- Holds a 2.2 kg battery down in a mobile robot, also if the robot falls over: 22 N upward.
- Datum: top face of the chassis plate, at the battery's centre; y is the battery's long direction.
- Battery: 130 (x) × 160 (y) mm, top face 40 mm above the datum. It is pressed through a foam pad, 25 × 110 mm, that must be squeezed to 2 mm.
- The battery's socket, 16 × 9 mm at x 50, y 60 on its top, stays accessible.
- Chassis plate: opening 138 × 168 mm round the battery; M4 threads at (0, ±94).
- Other units begin at y ±105; a deck lies 76 mm above the datum.
- Dry, indoors. 1,000 a year.

The strap has to bridge the pack lengthwise and stop at a set height, so that the foam, not the installer, decides the pressure. A hat section does this: the underside of its crown is 42 mm above the plate, which leaves the pad its 2 mm.

I cut it from 2 mm 5052-H32, which takes the four bends at a 2 mm inside radius. The walls stand 164 mm apart inside, 2 mm clear of each end of the pack. The feet end at y ±102, short of the neighbouring units, and each has one 4.5 mm hole.

A width of 40 mm carries the 25 mm pad and stays clear of the socket. With 22 N at mid-span, the bending moment is 22 × 166/4 = 913 N mm. The section modulus is 40 × 2²/6 = 27 mm³, so the stress is 34 MPa. The foam's own push comes on top; how far the crown bows under it is to be tested.

The model, in build123d:

```python
"""Battery strap."""

import math
from build123d import *

LEFT = 1
RIGHT = -1
SIDES = (LEFT, RIGHT)
THIN = 2
THICK = 3
BEND_RADIUS = {THIN: 2, THICK: 4}  # inside
CLEAR = {2.5: 2.9, 3: 3.4, 4: 4.5, 5: 5.5, 6: 6.6, 10: 10.5}  # ISO 273
PLATE_Z = 70
PLATE_T = 4
PLATE_TOP = PLATE_Z + PLATE_T
BATTERY = (130, 160, 80)
BATTERY_Z = 34
PAD_GAP = 2
STRAP_WIDE = 40
TRAY_SCREWS = (84, 188)
TRAY_LONG = 204


def through_holes(plane, spots, d, deep=None):
    """Holes against the plane's normal: so deep, or through everything."""
    with Locations(plane), Locations(*spots):
        Hole(d / 2, deep)


def bent(path, t):
    """The section of a bent sheet along its middle line."""
    path = [Vector(p) for p in path]
    ways = [(b - a).normalized() for a, b in zip(path, path[1:])]
    lefts = [Vector(-way.Y, way.X) * t / 2 for way in ways]
    shifts = [lefts[0], *((a + b) / (1 + a.dot(b) / a.dot(a)) for a, b in zip(lefts, lefts[1:])), lefts[-1]]
    with BuildSketch() as section:
        Polygon(*(p - s for p, s in zip(path, shifts)), *(p + s for p, s in zip(path[::-1], shifts[::-1])), align=None)
        for p, shift, a, b in zip(path[1:], shifts[1:], ways, ways[1:]):
            inward = shift * math.copysign(1, a.cross(b).Z)
            fillet(section.vertices().sort_by_distance(p + inward)[0], BEND_RADIUS[t])
            fillet(section.vertices().sort_by_distance(p - inward)[0], BEND_RADIUS[t] + t)
    return section.sketch


def hat(span, long, flange, crown):
    """The middle line of a hat section: its walls are span apart, flange and crown are heights."""
    return [(-long / 2, flange), (-span / 2, flange), (-span / 2, crown), (span / 2, crown), (span / 2, flange), (long / 2, flange)]


STRAP_FIXINGS = [(0, s * TRAY_SCREWS[1] / 2) for s in SIDES]
TRAY_WIDE, TRAY_SPAN = (side + 2 * PAD_GAP + THIN for side in BATTERY[:2])  # TRAY_SPAN: between the middles of the strap's two walls; TRAY_WIDE is not used here

with BuildPart() as strap:
    with BuildSketch(Plane.YZ):
        add(bent(hat(TRAY_SPAN, TRAY_LONG, THIN / 2, BATTERY_Z + BATTERY[2] + PAD_GAP - PLATE_TOP + THIN / 2), THIN))
    extrude(amount=STRAP_WIDE / 2, both=True)
    through_holes(Plane.XY, STRAP_FIXINGS, CLEAR[4])

result = strap.part
```
